This is the face to which users bolt grippers on a robot arm, so it must follow ISO 9409-1-31.5-4-M5: a 40 mm h8 pilot, a 20 mm H7 recess, four M5 threads on a 31.5 mm circle and a 5 mm pin hole on it. It seats on a reducer's output face (z = 0), which is 53 mm across, stands 4 mm proud of the reducer's fixed housing and has eight M3 threads on a 47 mm circle, the first at 15° from x, and a 3 mm dowel on that circle at −7.5°, and its tool face lies at z = 14; a fixed ring of 60 mm bore surrounds it up to z = 7 and has a 4 mm slot on the −x side with its floor at z = 4, which one straight key must enter together with this part to mark the joint's zero. The load is 11 kg up to 80 mm ahead and 50 mm off axis, with 30 N m of peak torque, tools are changed often in a workshop with splashes, and 1,000 are made a year.

Frequent tool changes wear threads and pilot, so I choose C45 over aluminium, turn and drill it, mill the slot, and nickel-plate it against splashes.

The load's static moment at the face is 11 × 9.81 × 0.094 = 10 N m. The eight M3 screws hold torque by friction: 8 × 3,200 N × 0.15 × 0.0235 = 90 N m, three times the peak.

The body is 58 mm across and runs 1 mm clear inside the fixed ring. At the back, a 2.5 mm deep recess centres it on the output. A tool's rim may reach back round the pilot, so the M3 heads sink into 6 mm counterbores in the shoulder there, 6 mm behind the tool face. The 20 mm recess is 6 mm deep, and the M5 threads 8 mm.

A 4 mm slot in the rim at −x, with its floor at z = 4, meets the ring's slot at zero. It lies in line with the pin hole.

CAD program (CadQuery, mm):

```python
"""Tool flange. It seats on the J6 output at z = 0."""

import cadquery as cq

FLANGE_DISTANCE = 90  # wrist centre to the tool face
LEAD_IN = 0.5
PILOT_DEPTH = 2.5
ZERO_SLOT, ZERO_DEPTH = 4, 4  # a straight key or pin of 4 enters both links of an axis at its zero
PITCH = 0.8  # M5
CLEARANCE = 3.4  # M3
TOOL_PILOT, TOOL_RECESS, TOOL_STEP, TOOL_PCD, TOOL_PIN, TOOL_D = 40, 20, 6, 31.5, 5, 58
TOOL_SCREW = 5

# J6 reducer
OUT_D, OUT_PCD, OUT_COUNT = 53, 47, 8
DOWEL = 3
J6_DISTANCE = 76  # wrist centre to the output face

TOOL_FACE = FLANGE_DISTANCE - J6_DISTANCE

rim, seat, pilot, recess, step = TOOL_D / 2, OUT_D / 2, TOOL_PILOT / 2, TOOL_RECESS / 2, TOOL_FACE - TOOL_STEP

# A profile (radius, z), turned about z
profile = [
    (0, 0), (seat, 0), (seat, LEAD_IN - PILOT_DEPTH), (seat + LEAD_IN, -PILOT_DEPTH),
    (rim, -PILOT_DEPTH), (rim, step - LEAD_IN), (rim - LEAD_IN, step),
    (pilot, step), (pilot, TOOL_FACE - LEAD_IN), (pilot - LEAD_IN, TOOL_FACE),
    (recess + LEAD_IN, TOOL_FACE), (recess, TOOL_FACE - LEAD_IN), (recess, step), (0, step),
]
flange = cq.Workplane("XZ").polyline(profile).close().revolve(360, (0, 0), (0, 1))

# output screws with counterbores, output dowel
flange = (
    flange.copyWorkplane(cq.Workplane("XY", origin=(0, 0, step)))
    .polarArray(OUT_PCD / 2, 15, 360, OUT_COUNT)
    .cboreHole(CLEARANCE, 6, 3.2)
    .polarArray(OUT_PCD / 2, 15 - 180 / OUT_COUNT, 360, 1)
    .hole(DOWEL)
)

# zero slot, open at the rim
slot_start, slot_end = rim + 4, rim - 1.5
flange = (
    flange.copyWorkplane(cq.Workplane("XY", origin=(0, 0, step)))
    .pushPoints([(-(slot_start + slot_end) / 2, 0)])
    .slot2D(slot_start - slot_end + ZERO_SLOT, ZERO_SLOT)
    .cutBlind(-ZERO_DEPTH)
)

# tool screws (tapped) and tool pin (reamed), each with its deeper core hole
flange = (
    flange.copyWorkplane(cq.Workplane("XY", origin=(0, 0, TOOL_FACE)))
    .polarArray(TOOL_PCD / 2, 45, 360, 4)
    .cboreHole(TOOL_SCREW - PITCH, TOOL_SCREW, 8, 8 + 3 * PITCH)
    .pushPoints([(-TOOL_PCD / 2, 0)])
    .cboreHole(TOOL_PIN - 0.2, TOOL_PIN, 7, 7 + 1)
)

result = flange
```
